- Three of these per robot (900 a year) lead a bundle of hoses along the outside of the arm.
- The bundle is a 34 mm torch lead and two 20 mm cables, together 56 mm across. It must slide freely as the arm moves, through a rubber grommet.
- Seat: a flat face with two M6 threads, 20 apart.
- Measured from the middle of those threads, the bundle's centre passes 120 above the face. It runs parallel to the face and square to the row of threads.
- Sliding hoses drag with up to 100 N along their run.
- Plasma sparks and dust; hoses are changed in service.

The hoses need a closed eye at a height, so I make an L from one strip of 4 mm S235. It is cut by laser with the ring on its end, bent once and tumbled.

The eye is 64. With its grommet about 60 stays open, some 4 mm more than the bundle, so it slides. The ring round it is 84 across, which leaves a 10 mm wall.

The drag works at the end of the upright. 100 N at 118 mm is 11.8 N m, and on a strip 40 wide and 4 thick that makes 111 MPa. Across the foot's two screw holes, where 26.8 of width is left, it can reach 165 MPa. A 3 mm strip would see nearly 300 there, past S235's yield. The foot is 36 long, with two 6.6 holes at 27 from the upright's outer face, so that a key gets past the bend.

The part in CadQuery (millimetres):

```python
"""Hose holder. z = 0 is the seat and the hoses run along x; x = 0 is the upright's outer face, and the middle of the two threads lies at x = 27."""

import cadquery as cq

CLEAR = {3: 3.4, 4: 4.5, 5: 5.5, 6: 6.6, 8: 9, 10: 11, 12: 13.5, 16: 17.5, 20: 22}
HOLDER_REACH, HOLDER_FOOT, HOLDER_WIDE, HOLDER_RING, HOLDER_EYE, HOLDER_SCREWS = 120, 36, 40, 84, 64, [(27, -10), (27, 10)]  # hose holder
HOSE_SHEET = 4
BEND = 2 * HOSE_SHEET  # outer radius; the inner one is one thickness

holder = (
    cq.Workplane("XZ")
    .moveTo(0, HOLDER_REACH)
    .lineTo(0, BEND)
    .tangentArcPoint((BEND, 0), relative=False)
    .lineTo(HOLDER_FOOT, 0)
    .lineTo(HOLDER_FOOT, HOSE_SHEET)
    .lineTo(BEND, HOSE_SHEET)
    .tangentArcPoint((HOSE_SHEET, BEND), relative=False)
    .lineTo(HOSE_SHEET, HOLDER_REACH)
    .close()
    .extrude(HOLDER_WIDE / 2, both=True)
)

ring = cq.Workplane("YZ").center(0, HOLDER_REACH).circle(HOLDER_RING / 2).extrude(HOSE_SHEET)
eye = cq.Workplane("YZ").center(0, HOLDER_REACH).circle(HOLDER_EYE / 2).extrude(HOSE_SHEET)
screws = cq.Workplane("XY").pushPoints(HOLDER_SCREWS).circle(CLEAR[6] / 2).extrude(HOSE_SHEET)

result = holder.union(ring).cut(eye).cut(screws)
```
